Design the panel that closes one long side of a drone's body, between two flat decks 108 mm apart. Measure from the middle of its outer face. M3 screws come through both decks 9 mm inside that face, at −145, 0 and +145 mm along it. A 16 mm push-button sits at the middle, 10 mm above half height, and is pressed by a gloved thumb.

The panel must reach the corner pillars: its ends should come to about 255 mm along and 28 mm outward. At the positive end a folded arm, 25 mm round, lies close by. The arm's axis is 6 mm above half height; it starts 285 mm along and 32 mm outward, and runs back past the panel, leaning 8° away from it. Expect rain and rough handling. The yearly need is 400.

This is a light closing panel with a few exact interfaces, so I cut it by laser from 1 mm 5052 sheet, which bends without cracking at a 1 mm inside radius. No tooling is needed.

The straight part is 350 mm long. Beyond it each end flares outward by 19° over 85 mm, which brings it to the pillars. Flanges 15 mm wide turn inward at top and bottom and take the deck screws in clinch nuts, three to each flange, because 1 mm sheet is too thin for threads. The flanges are 330 mm long and stop short of the flares, with 2 mm reliefs, so that the bends do not run into each other.

The button's hole is 16.2 mm. Without a cut-out, the folded arm would strike the flared end, so a notch 12 mm deep and 27 mm high is cut there. It leaves 1 mm above and below the arm. The other end needs none.

The part in build123d (millimetres):

```python
"""Side wall. From the middle of its outer face, x runs along it, y up and z inward; ARM_Z, DECK_Z and SWITCH_Z are heights in the whole drone."""

import math
from functools import cache
from build123d import *

ARM_Z = 414
CLINCH = {3: (4.2, 6.3, 1.5), 4: (5.4, 7.9, 2)}  # clinch nuts: hole, body, height
CLINCH_HOLE = CLINCH[3][0]
DECK_Z, DECK_T, WALL_H = 352, 2, 108
FLOOR_Z = DECK_Z + DECK_T
MIDDLE_Z = FLOOR_Z + WALL_H / 2
WALL_T, WALL_R, FLANGE_W, FLANGE_HOLE = 1, 1, 15, 9
SIDE_STRAIGHT = 350
SIDE_FLANGE_L = 330
SIDE_RELIEF = 2
FLARE_L, FLARE_ANGLE = 85, 19
SIDE_SCREWS = (-145, 0, 145)
ARM_NOTCH = (12, 27)  # in the side wall's end, for the folded arm
SWITCH_Z = 418
SWITCH_D = 16
DOWN = (Align.CENTER, Align.CENTER, Align.MAX)
CUT = Mode.SUBTRACT


def polar(r, angle):
    return r * math.cos(math.radians(angle)), r * math.sin(math.radians(angle))


def rounded(corners):
    """A face through corners (x, y) or (x, y, radius)."""
    points, turns, edges = [Vector(c[:2]) for c in corners], [], []
    for k, (p, corner) in enumerate(zip(points, corners)):
        a, b = (points[k - 1] - p).normalized(), (points[(k + 1) % len(points)] - p).normalized()
        r, half = sum(corner[2:]), math.radians(a.get_angle(b)) / 2
        turns.append((p + a * r / math.tan(half), p + (a + b).normalized() * (r / math.sin(half) - r), p + b * r / math.tan(half)) if r else (p,))
    for before, turn in zip(turns[-1:] + turns, turns):
        if (turn[0] - before[-1]).length > 1e-6:
            edges.append(Edge.make_line(before[-1], turn[0]))
        if len(turn) > 1:
            edges.append(Edge.make_three_point_arc(*turn))
    face = Face(Wire(edges))
    return face if face.normal_at().Z > 0 else -face


def bore(d, depth):
    Cylinder(d / 2, depth, align=DOWN, mode=CUT)


def at(points, z=0, turned=Rot()):
    return Locations(*[Pos(x, y, z) * turned for x, y in points])


def facing(origin, normal):
    return Plane(origin, z_dir=normal).location


def channel(width, leg, t, r):
    """The section of a sheet with both edges folded up."""
    w = width / 2
    return rounded([(-w, leg), (-w, 0, r + t), (w, 0, r + t), (w, leg), (w - t, leg), (w - t, t, r), (t - w, t, r), (t - w, leg)])


SWITCH_AT = (0, SWITCH_Z - MIDDLE_Z)


@cache
def make_side_wall():
    # Its ends flare out to the corner pillars
    w, (run, drop) = SIDE_STRAIGHT / 2, polar(FLARE_L, FLARE_ANGLE)
    dz, dx = polar(WALL_T, FLARE_ANGLE)
    knee = WALL_T * math.tan(math.radians(FLARE_ANGLE / 2))
    half = [(w, 0, WALL_R), (w + run, -drop), (w + run + dx, dz - drop), (w + knee, WALL_T, WALL_R + WALL_T)]
    with BuildPart() as wall:
        extrude(Plane.XZ * rounded(half + [(-x, *rest) for x, *rest in reversed(half)]), WALL_H / 2, both=True)
        with at([(0, -WALL_H / 2), (0, WALL_H / 2)]):
            Box(SIDE_FLANGE_L + 2 * SIDE_RELIEF, 2 * (WALL_T + WALL_R + 1), 4 * WALL_T, mode=CUT)
        extrude(Plane.YZ * channel(WALL_H, FLANGE_W, WALL_T, WALL_R), SIDE_FLANGE_L / 2, both=True)
        with Locations(*[facing((x, WALL_H / 2, FLANGE_HOLE), (0, 1, 0)) for x in SIDE_SCREWS]):
            bore(CLINCH_HOLE, WALL_H)
        with at([SWITCH_AT], WALL_T):
            bore(SWITCH_D + 0.2, WALL_T)
        with Locations(Pos(w + run, ARM_Z - MIDDLE_Z, -drop) * Rot(0, FLARE_ANGLE, 0)):
            Box(2 * ARM_NOTCH[0], ARM_NOTCH[1], 4 * WALL_T, mode=CUT)
    return wall.part


result = make_side_wall()
```
